A spraying drone carries 10 litres of crop chemicals under its hub; 200 tanks a year. Heights count from the floor, x and y from the centre. Four shelves with M5 screws from below support the tank at x ±136, y ±69, height 253.5 mm. Beside them stand 20 mm legs, 178 mm out at that height and leaning inward by 17°. The hub's underside is at 429 mm, with connectors down to 416 mm, and its cover reaches 175 mm back. Between tank and hub a battery of 230 x 160 x 110 mm slides in from the front. A 20 mm tube crosses below at y 0, height 100 mm. A threaded neck ring with a 93.8 mm spigot and an outlet boss with a 21.8 mm spigot are welded on. A pump hangs below on four M4 at 70 x 50 mm. Filling happens with the battery in place, and little spray may remain.

The outline is crowded and the yearly number small, so the tank is rotationally moulded in HDPE, which withstands the chemicals. Blow moulding would need a dearer mould. Walls are 2.5 mm and outer edges well rounded. Recesses have 3° of draft, because the tank shrinks onto their cores.

A bay in the top, 188 x 269 mm with its floor at 264 mm, holds the battery. Its side rims stand at 286 mm. Pockets at 254 mm rest on the shelves through the 0.5 mm flanges of their inserts, and slots above them clear the leaning legs. Blind pockets take the threaded inserts for shelves, pump and top fittings.

A keel 124 mm wide falls 1 in 11 toward a sump at the rear, with a 22 mm hole for the outlet boss. It passes about 20 mm above the cross tube. The filler neck leans 15° and its mouth is centred 235 mm back, behind cover and battery. The inside is estimated at 11 litres, but the throat to the neck has its roof at 263.5 mm, so about 0.7 litre of air stays caught in the rims above it. That leaves about 10.2 litres to fill, little more than the 10 needed, and will be checked by filling.

The part in build123d (millimetres):

```python
"""Tank."""

import functools
import math
from build123d import *

def sind(angle):
    return math.sin(math.radians(angle))


def cosd(angle):
    return math.cos(math.radians(angle))


def tand(angle):
    return math.tan(math.radians(angle))


def polar(radius, angle, aside=0):
    """The point so far out along a bearing, and so far anticlockwise of it."""
    return (radius * cosd(angle) - aside * sind(angle), radius * sind(angle) + aside * cosd(angle))


UP = (Align.CENTER, Align.CENTER, Align.MIN)
LEG_Y = 69
SKID_X = 252
TANK_WALL, TANK_ROUND, TANK_CUT_ROUND, TANK_BLEND, TANK_INSIDE_ROUND = 2.5, 8, 4, 3, 1.5
TANK_TOP, TANK_SIDE, TANK_FRONT, TANK_BACK = 286, 168, -174, 165
TANK_PARTING, CORE_DRAFT, SIDE_DRAFT = 256.5, 3, 1  # the tank shrinks onto the cores of its recesses, and away from the sides
TANK_SIDES = [(0, TANK_FRONT, -90), (TANK_SIDE, -112, -45), (TANK_SIDE, 0, 0), (TANK_SIDE, 108, 45), (0, TANK_BACK, 90)]  # x, y, bearing
KEEL_SIDE, KEEL_NOSE, KEEL_RUN, KEEL_TOP = 62, 146, 11, 220  # the keel falls 1 in 11 toward the sump
TANK_BODY = [
    ((0, 0, TANK_TOP), (0, 0, 1)),
    ((TANK_SIDE, 0, 260), (13, 0, 10)),
    ((TANK_SIDE, 0, 214), (1, 0, -1)),
    *[((x, y, TANK_PARTING), (*polar(1, bearing), s * tand(SIDE_DRAFT))) for x, y, bearing in TANK_SIDES for s in (-1, 1)],
    ((0, TANK_FRONT, 269), (0, -1, 4)),
    ((0, TANK_BACK, 280), (0, 1, 9)),
    ((108, TANK_FRONT, 175), (1, -0.5, -10)),
]
TANK_KEEL = [
    ((KEEL_SIDE, 0, KEEL_NOSE), (1, 0, -tand(SIDE_DRAFT))),
    ((0, TANK_FRONT, TANK_PARTING), (0, -1, -tand(SIDE_DRAFT))),
    ((0, TANK_BACK - 20, KEEL_NOSE), (0, 1, -tand(SIDE_DRAFT))),
    ((0, TANK_FRONT, KEEL_NOSE), (0, -1, -KEEL_RUN)),
    ((0, 0, KEEL_TOP), (0, 0, 1)),
]
BAY_W, BAY_FROM, BAY_TO, BAY_FLOOR = 188, -143, 126, 264  # the battery lies here
GROOVES = [(0, 22, -145, 118, 5), (45, 20, -106, 100, 26), (80, 14, -132, 116, 5)]  # x, width, from, to, depth
NOTCH_FLOOR, NOTCH_Y, NOTCH_W, NOTCH_TAPER = 259, -134, 76, 22
SEAT_X, SEAT_L, SEAT_Z = 106, 84, 281  # lowered seats for a battery plate
LEG_RECESS_X, LEG_RECESS_W = 150, 42
LEDGE_Z, LEDGE_X, TANK_SCREW_X = 254, 118, 136  # pockets over the brackets
TOP_INSERTS = [(x, y, SEAT_Z) for x in (-122, 122) for y in (-29, 29)] + [(0, -152, NOTCH_FLOOR)]
LEDGE_INSERTS = [(s * TANK_SCREW_X, y, LEDGE_Z) for s in (1, -1) for y in (-LEG_Y, LEG_Y)]
PUMP_X, PUMP_Y, PUMP_INSERT_SUNK = 35, (-152, -102), 0.3  # the buyer's pump hangs under the keel
PUMP_INSERTS = [(s * PUMP_X, y, KEEL_NOSE - (y - TANK_FRONT) / KEEL_RUN + PUMP_INSERT_SUNK) for s in (-1, 1) for y in PUMP_Y]
TOP_INSERT, LEDGE_INSERT, INSERT_SPARE = (4, 6), (5, 8), 2  # thread, length
SPOUT_TOP, SPOUT_CHIN, SPOUT_SLOPE = 266, (280, 244), 30
SUMP_Y, SUMP_Z, SUMP_D, SUMP_HOLE = 110, 92, 46, 22
CAP_Y, CAP_Z, CAP_TILT = 241, 309, 15
CAP_H = 21
NECK_D = 104
NECK_HOLE = 94
NECK_TOP = -CAP_H - 1


def creases(solid):
    """The edges at which two faces meet at an angle."""
    sides = {}
    for face in solid.faces():
        for edge in face.edges():
            sides.setdefault(edge, []).append(face)
    return [e for e, faces in sides.items() if len(faces) == 2 and faces[0].normal_at(e @ 0.5).get_angle(faces[1].normal_at(e @ 0.5)) > 1]


CAP_PLACE = Location((0, CAP_Y, CAP_Z), (-CAP_TILT, 0, 0))


def pebble(facets, radius, grow, both_sides=True):
    """A block cut to its facets, its edges rounded and its faces moved out by grow; facets that look along X have a twin."""
    with BuildPart(mode=Mode.PRIVATE) as block:
        Box(900, 900, 900)
        for (x, y, z), (i, j, k) in facets:
            for s in (1, -1) if x and both_sides else (1,):
                normal = Vector(s * i, j, k).normalized()
                split(bisect_by=Plane(Vector(s * x, y, z) - normal * radius, z_dir=normal), keep=Keep.BOTTOM)
        offset(amount=radius + grow, kind=Kind.ARC)
    return block.part


def hollow(x, y, z, level, grow):
    """A rounded recess between two values on each axis. z runs from its floor to its mouth; x and y hold at the level, and widen by the draft."""
    lean = math.copysign(tand(CORE_DRAFT), z[0] - z[1])
    facets = []
    for s, pick in ((-1, min), (1, max)):
        facets += [((pick(x), 0, level), (s, 0, lean)), ((0, pick(y), level), (0, s, lean)), ((0, 0, pick(z)), (0, 0, s))]
    return pebble(facets, TANK_CUT_ROUND, grow, both_sides=False)


def spout_form(inset):
    """The leaning filler neck and the throat that joins it to the tank."""
    chin = Plane((0, *SPOUT_CHIN), z_dir=(0, sind(SPOUT_SLOPE), -cosd(SPOUT_SLOPE)))
    top = Plane(CAP_PLACE).offset(NECK_TOP - inset)
    with BuildPart(mode=Mode.PRIVATE) as spout:
        with BuildSketch(top):
            Rectangle(NECK_D - 2 * inset, 130, align=(Align.CENTER, Align.MAX))
        extrude(amount=-170)
        split(bisect_by=Plane.XY.offset(SPOUT_TOP - inset), keep=Keep.BOTTOM)
        fillet(spout.faces().sort_by(Axis.Z)[-1].edges().filter_by(Axis.Y), TANK_ROUND - inset)
        with BuildSketch(top):
            Circle(NECK_D / 2 - inset)
        extrude(amount=-170)
        split(bisect_by=chin.offset(-inset), keep=Keep.BOTTOM)
        split(bisect_by=Plane.XZ.offset(20 - TANK_BACK), keep=Keep.BOTTOM)
        fillet([e for f in spout.faces().filter_by(chin) for e in f.edges() if e.center().Y > TANK_BACK], TANK_ROUND - inset)
        if inset:
            fillet([e for e in creases(spout.part) if e.center().Y > TANK_BACK and e.center().Z < SPOUT_TOP + 1], inset)
    return spout.part


def tank_recesses(inset):
    """Battery bay with its grooves, strap notch, plate seats, and the ways for legs and brackets."""
    sky, lean = TANK_TOP + 30, -tand(CORE_DRAFT)
    notch = [
        ((0, 0, NOTCH_FLOOR), (0, 0, -1)), ((0, 0, sky), (0, 0, 1)), ((0, NOTCH_Y, NOTCH_FLOOR), (0, 1, lean)),
        ((0, TANK_FRONT - 15, 0), (0, -1, 0)), ((NOTCH_W / 2, NOTCH_Y, NOTCH_FLOOR), (*polar(1, -NOTCH_TAPER), lean)),
    ]
    recesses = [hollow((-BAY_W / 2, BAY_W / 2), (BAY_FROM, BAY_TO), (BAY_FLOOR, sky), BAY_FLOOR, inset), pebble(notch, TANK_CUT_ROUND, inset)]
    for x, width, start, end, depth in GROOVES:
        recesses += [hollow((at - width / 2, at + width / 2), (start, end), (BAY_FLOOR - depth, sky), BAY_FLOOR, inset) for at in {x, -x}]
    for s in (1, -1):
        recesses.append(hollow((s * SEAT_X, s * SKID_X), (-SEAT_L / 2, SEAT_L / 2), (SEAT_Z, sky), TANK_TOP, inset))
        for y in (-LEG_Y, LEG_Y):
            across = (y - LEG_RECESS_W / 2, y + LEG_RECESS_W / 2)
            recesses += [
                hollow((s * LEDGE_X, s * SKID_X), across, (LEDGE_Z, SUMP_Z), TANK_PARTING, inset),
                hollow((s * LEG_RECESS_X, s * SKID_X), across, (TANK_PARTING - 20, sky), TANK_PARTING, inset),
            ]
    return recesses


@functools.cache
def tank_form(inset):
    """The closed tank as a solid, its faces moved in by inset."""
    with BuildPart(mode=Mode.PRIVATE) as form:
        add([pebble(TANK_BODY, TANK_ROUND, -inset), pebble(TANK_KEEL, TANK_ROUND, -inset), spout_form(inset)])
        with Locations((0, SUMP_Y, SUMP_Z + inset)):
            Cylinder(SUMP_D / 2 - inset, 60, align=UP)
        fillet([e for e in creases(form.part) if e.center().Y < TANK_BACK + 1 and e.center().Z > SUMP_Z + 2 * TANK_WALL], TANK_BLEND + inset)
        for recess in tank_recesses(inset):
            add(recess, mode=Mode.SUBTRACT)
        if inset:
            fillet(creases(form.part), TANK_INSIDE_ROUND)
        else:
            fillet([e for e in creases(form.part) if e.center().Y < TANK_BACK and e.center().Z > SUMP_Z + 2 * TANK_WALL], TANK_WALL)
        for places, (d, length), way in ((TOP_INSERTS, TOP_INSERT, -1), (PUMP_INSERTS, TOP_INSERT, 1), (LEDGE_INSERTS, LEDGE_INSERT, 1)):
            with BuildPart(mode=Mode.PRIVATE) as pocket:
                Cylinder((d + 1) / 2 + inset, 2 * (length + INSERT_SPARE + inset))
                if inset:
                    fillet(pocket.edges().filter_by(GeomType.CIRCLE), inset)
                split(bisect_by=Plane.XY.offset(-way), keep=Keep.TOP if way > 0 else Keep.BOTTOM)
            with Locations(places):
                add(pocket.part, mode=Mode.SUBTRACT)
    return form.part


with BuildPart() as tank:
    add(tank_form(0))
    add(tank_form(TANK_WALL), mode=Mode.SUBTRACT)
    with Locations(CAP_PLACE * Pos(0, 0, NECK_TOP)):
        Cylinder(NECK_HOLE / 2, 4 * TANK_WALL, mode=Mode.SUBTRACT)
    with Locations((0, SUMP_Y, SUMP_Z)):
        Cylinder(SUMP_HOLE / 2, 4 * TANK_WALL, mode=Mode.SUBTRACT)

result = tank.part
```
